This lid keeps a parachute in the back of a small flying wing, and must swing right out of its way. x from the centreline, y aft from the nose, z up from the leading edge's plane, in mm.

- It closes an opening in a curved 1.2 mm skin, flush: x ±74.4, y 469.6 to 622.4, with a tongue forward to y 451.6, 72.4 wide at its root and 48.4 at its tip. That includes a gap round the lid of 0.4, but 1.2 on the hinge side.
- Hinge: a 4 mm rod under the skin, outside the opening, from (-92, 484, 48) to (-92, 604, 29). Opening angle 130°.
- An opening spring presses 20 mm from the rod's axis, 99.5 along it from y 484, with about 18 N while the hatch is shut. Two fixed stops meet the hatch 20 mm from the axis too, at 20.4 to 27.4 and 94.6 to 101.6 along it.
- Latch: a hook at y 545, 8 wide and 5.5 thick, with its underside at z 29.6. It reaches in from x 78 to x 67 and turns away aft.
- The packed canopy pushes up with 34 N for months, over x ±63, y 476 to 611. It needs all the room from 12 mm below the skin.
- 40 a year, outdoors.

A steady 34 N on a thin curved lid is the hard part, since the hatch must neither lift at its edges nor creep. I print it in PA12 powder and paint it.

The lid is 1.2 mm thick, like the skin. Ribs 1.2 mm wide reach 12 mm below it. One forms a ring, and two run slantwise from the hinges to the latch, the way the load goes. From rod to hook is 160 mm, and the pack presses on the middle 127 of it, so 34 N bends the lid with 17 × (80 - 127/4) = 820 N mm. The spring's 18 N at 20 mm adds half of its 360 N mm there, which makes 1000. Two ribs 13.2 mm deep would see 14 MPa alone, over the 12 I allow for a lasting load. With 20 mm of the lid on each as a flange, their section modulus is 112 mm³ and they see about 9.

The rod lies under the skin, so a plain hinge would jam on the opening's edge. Two goosenecks, 16 mm wide and 4.4 thick, curve round that edge at a 24 mm radius. Each has a 4 mm peg, 20 mm from the axis, for the stop. One peg also takes the spring.

On the latch side a 4.5 mm tab has a window 18 mm long for the hook. The 5 mm bar under it carries the load.

CAD program (CadQuery, mm):

```python
"""Parachute hatch. Its ribs hold the pack down on the ejector's spring."""

import math
import cadquery as cq

skin = 1.2
glue_line, land = 0.19, 0.4  # between the skins; the upper one's edges are faced flat by so much
printed_seat = 0.15  # a side, round the hinge rod: the hatch turns on it, and is not bonded to it
seam_x = 700  # where the winglets join
root_edge, kink_x, edge_sweep = 775, 147, 19.5  # trailing edge
camber, reflex = 0.14, 0.8  # reflexed mean line
washout, washout_x, washout_chord = 10, 350, 200  # the trailing edge rises toward the tip
stations = ((0, 0, 68, 61, -0.4), (36, 16, 66, 60, -0.4), (63, 45, 62, 57, -0.35), (90, 85, 56, 52, -0.25), (132, 158, 44, 41, 0), (168, 223, 35, 32, 0.2),
            (192, 260, 31, 28, 0.3), (220, 291, 28, 25, 0.4), (257, 325, 26, 23, 0.45), (330, 390, 24, 21, 0.45), (500, 540, 19, 17, 0.45), (700, 719, 14, 12, 0.45))
spine = ((250, 36, 136, 2.0, 30), (380, 70, 140, 2.0, 32), (480, 77, 104, 2.2, 36), (580, 78, 72, 2.5, 40), (680, 77, 52, 2.9, 36), (775, 75, 41, 3.2, 28))
overrun = 6  # skin that is trimmed off behind the trailing edge
elevon_x = 315
bay_half, bay_front, bay_back, bay_r, bay_tongue = 74, 470, 622, 4, (24, 36, 452)  # the tongue covers the shackles: half widths at tip and root, tip
room_half, room_front, room_back, room_r = 64, 475, 612, 8  # 1 litre under the hatch's ribs, for a canopy packed by hand
hatch_axis = ((-92, 484, 48), (-92, 604, 29))
hatch_rod_d = 4
hinge_seam = 0.8
hatch_rib = (1.2, 12)
neck_at = (12, 110)
neck_width = 16
neck_radii = (21.8, 26.2)
neck_turn = 125
hatch_lug_r = 4.2
peg_at, peg_d, peg_length = 20, 4, 7
latch_at = (78, 545, 19)
hook_reach = 11
hook_z = 29.6
hook_t = 5.5
keeper_t, keeper_bar, keeper_window = 4.5, 5, (-5, 13)  # the window: from the latch's axis
edge_slope = math.tan(math.radians(edge_sweep))


def fair(rows, column, both=False):
    """A batten through one column of a table; both: mirrored about the centreline."""
    points = [(r[0], r[column]) for r in rows]
    xs, ys = zip(*([(-x, y) for x, y in points[:0:-1]] if both else []), *points)
    steps = [b - a for a, b in zip(xs, xs[1:])]
    rates = [(b - a) / h for a, b, h in zip(ys, ys[1:], steps)]
    carry, bend = [0] * len(xs), [0] * len(xs)
    for i in range(1, len(steps)):
        pivot = 2 * (steps[i - 1] + steps[i]) - steps[i - 1] * carry[i - 1]
        carry[i], bend[i] = steps[i] / pivot, (6 * (rates[i] - rates[i - 1]) - steps[i - 1] * bend[i - 1]) / pivot
    for i in range(len(steps) - 1, 0, -1):
        bend[i] -= carry[i] * bend[i + 1]

    def batten(x):
        i = min(max(sum(k <= x for k in xs) - 1, 0), len(steps) - 1)
        a, b, h = x - xs[i], xs[i + 1] - x, steps[i]
        return (bend[i] * b**3 + bend[i + 1] * a**3) / (6 * h) + (ys[i] / h - bend[i] * h / 6) * b + (ys[i + 1] / h - bend[i + 1] * h / 6) * a
    return batten


leading, upper, lower, thinning_at = (fair(stations, k, True) for k in (1, 2, 3, 4))
spine_battens = [fair(spine, k) for k in (1, 2, 3, 4)]


def blend(a, b, width):
    """The greater of two heights, with a fillet where they cross."""
    return max(a, b) + max(1 - abs(a - b) / width, 0) ** 3 * width / 6


def spaced(first, last, count):
    return [first + (last - first) * k / count for k in range(count + 1)]


def trailing(x):
    return root_edge + blend(abs(x) - kink_x, 0, 30) * edge_slope


def mean(x, share):
    chord = trailing(x) - leading(x)
    twist = washout * blend(abs(x) - washout_x, 0, washout_x - elevon_x) / (seam_x - washout_x)
    return twist * max(1 - chord * (1 - share) / washout_chord, 0) ** 2 + camber * chord * share * (1 - share) * (reflex - share)


def thickness(x, share, side):
    thinning = thinning_at(x)
    curve = lambda t: math.sqrt(t) * (1 - t) * (1 - thinning * t)
    sunk = land * (2 * share - 1) ** 6 if side > 0 else 0
    return glue_line / 2 - sunk + (upper if side > 0 else lower)(x) * curve(share) / curve(1 / 3 - thinning / 8)


def mould(x, y, side):
    """Height of the inside of the upper (side 1) or lower (-1) skin."""
    share = max((y - leading(x)) / (trailing(x) - leading(x)), 0)
    z = mean(x, share) + side * thickness(x, share, side)
    if side > 0 and y > spine[0][0]:
        top, half, fullness, width = (batten(y) for batten in spine_battens)
        z = blend(z, top * (1 - (abs(x) / half) ** fullness), width)
    return z


def skin_line(x, side, out, front, back, count):
    """Points at x of the surface that lies "out" beyond the inside of a skin, from front to back."""
    def spot(at, u):
        y = leading(at) + u * u * (trailing(at) + overrun - leading(at))
        return cq.Vector(at, y, mould(at, y, side))

    root = lambda y: math.sqrt(max(y - leading(x), 3) / (trailing(x) + overrun - leading(x)))
    points = []
    for u in spaced(root(front), root(back), count):
        at = x
        for _ in range(4 if out else 1):
            point = spot(at, u)
            normal = (spot(at + 0.01, u) - point).cross(spot(at, u + 1e-5) - point).normalized() * side
            at = x - out * normal.x
        points.append(cq.Vector(x, point.y + out * normal.y, point.z + out * normal.z))
    return points


def spline(points):
    return cq.Edge.makeSpline(points, parameters=spaced(0, 1, len(points) - 1))


def between(a, b):
    """The outline between two rows of points; a row of two is straight."""
    edges = [spline(row) if len(row) > 2 else cq.Edge.makeLine(*row) for row in (a, b)]
    return cq.Wire.assembleEdges([edges[0], cq.Edge.makeLine(a[-1], b[-1]), edges[1], cq.Edge.makeLine(b[0], a[0])])


def layer(side, outline, outer, inner=None, floor=None, step=6):
    """What lies inside an upright prism between two surfaces of the airframe, or between one and the height floor."""
    box = outline.val().BoundingBox()
    sections = []
    for x in spaced(box.xmin - 4, box.xmax + 4, round((box.xlen + 8) / step)):
        a = skin_line(x, side, outer, box.ymin - 4, box.ymax + 4, 12)
        b = skin_line(x, side, inner, box.ymin - 4, box.ymax + 4, 12) if floor is None else [cq.Vector(x, p.y, floor) for p in (a[0], a[-1])]
        sections.append(between(a, b))
    return cq.Workplane(obj=cq.Solid.makeLoft(sections)).intersect(outline)


hatch_way = (cq.Vector(hatch_axis[1]) - cq.Vector(hatch_axis[0])).normalized()
hatch_frame = cq.Plane(origin=hatch_axis[0], xDir=hatch_way.cross(cq.Vector(0, 0, 1)), normal=hatch_way)  # X inboard, Y down


def area(x0, x1, y0, y1, r=0):
    patch = cq.Sketch().push([((x0 + x1) / 2, (y0 + y1) / 2)]).rect(abs(x1 - x0), abs(y1 - y0)).reset()
    return patch.vertices().fillet(r).reset() if r else patch


def upright(x0, x1, y0, y1, r=0):
    """A plan area as a prism, taller than the airframe."""
    return cq.Workplane("XY", origin=(0, 0, -120)).placeSketch(area(x0, x1, y0, y1, r)).extrude(240)


keeper_x = latch_at[0] - hook_reach - 0.5
keeper_front, keeper_back, keeper_low = latch_at[1] + keeper_window[0] - 4, latch_at[1] + keeper_window[1] + 4, hook_z - 0.3 - keeper_bar


def room_outline(grow=0):
    return upright(-room_half - grow, room_half + grow, room_front - grow, room_back + grow, room_r + grow)


tip, root, front = bay_tongue
half = [(tip, front), (root, bay_front), (bay_half, bay_front), (bay_half, bay_back)]
plan = (
    cq.Workplane("XY", origin=(0, 0, -120))
    .polyline(half + [(-x, y) for x, y in half[::-1]])
    .close()
    .extrude(240)
    .edges("|Z")
    .fillet(bay_r)
    .cut(upright(-100, hinge_seam - bay_half, bay_front - 1, bay_back + 1))
)
necks = [hatch_frame.toWorldCoords((0, -8, along)).y for along in neck_at]
grid = room_outline(-4).cut(room_outline(-4 - hatch_rib[0]))
for y in necks:
    reach, rise = room_half - 6, (latch_at[1] - y) / 2
    grid = grid.union(
        cq.Workplane("XY", origin=(0, (y + latch_at[1]) / 2, -120))
        .slot2D(2 * math.hypot(reach, rise) + hatch_rib[0], hatch_rib[0], math.degrees(math.atan2(rise, reach)))
        .extrude(240)
    )
grid = grid.union(upright(room_half - 8, keeper_x + 1, latch_at[1] - 2, latch_at[1] + 2))
lid, ribs = layer(1, plan, skin, 0, step=4), layer(1, grid, skin / 2, -hatch_rib[1], step=4)
under = layer(1, upright(-120, bay_half - 1, bay_front, bay_back), skin / 3, floor=-10, step=4)

neck_r, neck_t = sum(neck_radii) / 2, neck_radii[1] - neck_radii[0]
elbow = cq.Vector(neck_r * math.cos(math.radians(neck_turn)), neck_r * math.sin(math.radians(neck_turn)), 0)
hatch = cq.Workplane("XY")
for along, inward in zip(neck_at, (1, -1)):
    side = cq.Workplane(hatch_frame).workplane(offset=along - neck_width / 2)
    neck = (
        side.circle(neck_radii[1]).circle(neck_radii[0]).extrude(neck_width)
        .intersect(side.polyline([(0, 0), (30, -60), (60, 0), (0, 60), (3 * elbow.x, 3 * elbow.y)]).close().extrude(neck_width))
        .union(side.moveTo(elbow.x / 2, elbow.y / 2).slot2D(neck_r + neck_t, neck_t, neck_turn).extrude(neck_width))
        .union(side.placeSketch(area(neck_radii[0], -hatch_axis[0][0] - room_half + 6, -30, -5)).extrude(neck_width))
        .union(side.circle(hatch_lug_r).extrude(neck_width))
        .cut(side.circle(hatch_rod_d / 2 + printed_seat).extrude(neck_width))
    )
    # a peg for the stop and the spring
    peg = (
        cq.Workplane(hatch_frame)
        .workplane(offset=along)
        .moveTo(elbow.x * peg_at / neck_r, elbow.y * peg_at / neck_r)
        .circle(peg_d / 2)
        .extrude(inward * (neck_width / 2 + peg_length))
    )
    hatch = hatch.union(neck.union(peg))

# the keeper: a smooth tab with a window
keeper = (
    cq.Workplane("YZ", origin=(keeper_x, 0, 0))
    .placeSketch(area(keeper_front, keeper_back, keeper_low, 70, 4))
    .extrude(keeper_t)
    .cut(
        cq.Workplane("YZ", origin=(keeper_x, 0, 0))
        .placeSketch(area(*(latch_at[1] + k for k in keeper_window), hook_z - 0.3, hook_z + hook_t + 1.5, 1))
        .extrude(keeper_t)
    )
)
hatch = hatch.union(keeper).intersect(under).union(lid).union(ribs)

result = hatch
```
